The controller board brings its processor ports out on 40 upright pins, in two rows of 20 at 2.54 mm pitch both ways. We need the insulating strip that holds them; 6,000 a year go into this product.

Heights are from the board's top face. The pins are 0.64 mm square brass and end at 8.5 mm. Plugs and jumper caps need the top 6 mm of each. Where a pin enters the board, solder can stand up as a ring 1.7 mm across and 0.2 mm high.

The strip must hold all pins upright and in place by itself until they are soldered, and it goes through that heat. Stores also wants to snap shorter headers off the same strip by hand, at any pin position.

The strip has to stay straight through soldering while it holds 40 pins, so it is PBT, which keeps its shape for the short time that the heat lasts. Moulding gives all the holes their pitch at once.

It is 50.8 x 5.08 mm, exactly 20 x 2 pitches, so cut lengths can stand end to end without losing the pitch. Its height is 2.5 mm, which leaves the required 6 mm of each pin free.

The holes are 0.61 mm square for 0.64 mm pins. That 0.03 mm of interference along 2.2 mm, the strip's height less the recess underneath, holds each pin upright before soldering.

Underneath, each hole opens into a recess 1.9 mm across and 0.3 mm deep. The solder ring fits inside it, so the strip still sits flat on the board.

Small V notches, 0.35 mm deep, stand opposite each other on both long edges between every two pin positions. They mark where the strip should snap, but alone they don't make it weakest there. Bent by hand, a strip with notches only has a section modulus of 4.6 mm³ at the notches and 3.0 to 3.5 mm³ across a pair of holes, depending on which way it is bent, so it tends to break through the pins. A V groove therefore runs across the top from notch to notch, 1 mm wide and 1 mm deep. That leaves 4.37 x 1.5² / 6 = 1.6 mm³ midway between pins, and the strip snaps there.

CAD program (build123d, mm):

```python
"""Port header."""

from build123d import *

PITCH = 2.54  # pin headers and chips
MCU_AT = (-13.8, 38)
HEADER_BASE = 2.5
PIN_W = 0.64
PIN_FOOT = 1.7
CONTACT_W = PIN_W - 0.03  # the hole is narrower than the pin, to grip it
SNAP_W, SNAP_DEPTH = 1, 1  # the groove that makes the strip weakest between pins
HEADERS = {"port": ((6.6, MCU_AT[1]), 90, 20, 2), "enable": ((27.2, 44.2), 90, 4, 2), "option": ((39.9, 80.5), 90, 3, 2),
           "motor": ((45.7, 29.5), 90, 14, 1), "patch": ((45.7, 58), 90, 3, 1), "servo": ((-40.8, 39), 90, 3, 1),
           "sensor": ((26, -8), 0, 12, 1), "ranger": ((-1, -18), 0, 4, 1),
           "remote": ((-35.5, 39), 90, 2, 1), "display": ((-14, 7.6), 90, 2, 1)}
ON_FLOOR = (Align.CENTER, Align.CENTER, Align.MIN)


def make_header(along, across):
    """The insulating strip of a pin header."""
    with BuildPart() as strip:
        with BuildSketch():
            Rectangle(along * PITCH, across * PITCH)
            with GridLocations(PITCH, across * PITCH, along + 1, 2):
                Rectangle(0.5, 0.5, rotation=45, mode=Mode.SUBTRACT)
        extrude(amount=HEADER_BASE)
        with GridLocations(PITCH, PITCH, along, across):
            Box(CONTACT_W, CONTACT_W, HEADER_BASE, align=ON_FLOOR, mode=Mode.SUBTRACT)
            Cylinder(PIN_FOOT / 2 + 0.1, 0.3, align=ON_FLOOR, mode=Mode.SUBTRACT)
        with BuildSketch(Plane.XZ):  # V grooves across the top, from notch to notch
            with GridLocations(PITCH, 0, along - 1, 1):
                Polygon((-SNAP_W / 2, HEADER_BASE), (0, HEADER_BASE - SNAP_DEPTH), (SNAP_W / 2, HEADER_BASE), align=None)
        extrude(amount=across * PITCH, both=True, mode=Mode.SUBTRACT)
    return strip.part


result = make_header(*HEADERS['port'][2:])
```
